- Connects a buried earth screen to an earth insert, and helps to centre the screen before resin is cast round both.
- Screen: brass cylinder, 42 mm outside, on the product's axis. It slides in along that axis after the link is in place. Columns of 4.5 mm holes pierce it; the link faces an upright web between two columns, 1 mm wide at its narrowest.
- Insert: radial blind hole, 2.1 mm across and 5 mm deep, its mouth 34.3 mm from the axis. Datum height is the hole's centre line.
- The screen's wall runs from 35 mm below that line to 20 mm above.
- Both ends must be joined, with good electrical contact, before casting.
- Charging current under 0.1 mA; heat up to 100 °C.
- Three per product, 30,000 a year.

The insert's hole takes a 2 mm wire, and 3.1 mm² of brass is ample for the current. Brass solders to both neighbours and bends without cracking, so one bend in plain wire makes the part.

One arm reaches 17.25 mm outward from the leg's centre line and fills the hole's 5 mm depth. The other runs down beside the screen. It is parallel to the axis so that the screen can slide past, with 0.05 mm between them for solder.

The leg measures 15 mm to the corner. The bend's centre-line radius is 3 mm, one wire diameter on the inside, which leaves 12 mm of straight leg to solder. Three such legs centre the screen.

The model, in build123d:

```python
"""Screen link. The origin is the corner where the wire's centre lines meet, level with the
insert's hole and 22.05 mm from the product's axis; X points outward and Z up."""

from build123d import *

FLANGE_D = 110  # the product's resin flange; the insert's outer end stands 0.3 outside its rim
SCREEN_D = 42
WIRE_D, LINK_R, LINK_LEG = 2, 3, 15
SOLDER_GAP = 0.05
WIRE_OFF = WIRE_D / 2 + SOLDER_GAP  # from a wire's middle to the face that it is soldered on
LINK_AT = SCREEN_D / 2 + WIRE_OFF
INSERT_AT = FLANGE_D / 2 + 0.3
INSERT_L = 18
SPIGOT_L = 3
LINK_IN = 5
LINK_REACH = INSERT_AT - INSERT_L - SPIGOT_L + LINK_IN - LINK_AT

with BuildPart() as link:
    with BuildLine(Plane.XZ) as path:
        FilletPolyline((0, -LINK_LEG), (0, 0), (LINK_REACH, 0), radius=LINK_R)
    with BuildSketch(Plane.XY.offset(-LINK_LEG)):
        Circle(WIRE_D / 2)
    sweep(path=path.wire())

result = link.part
```
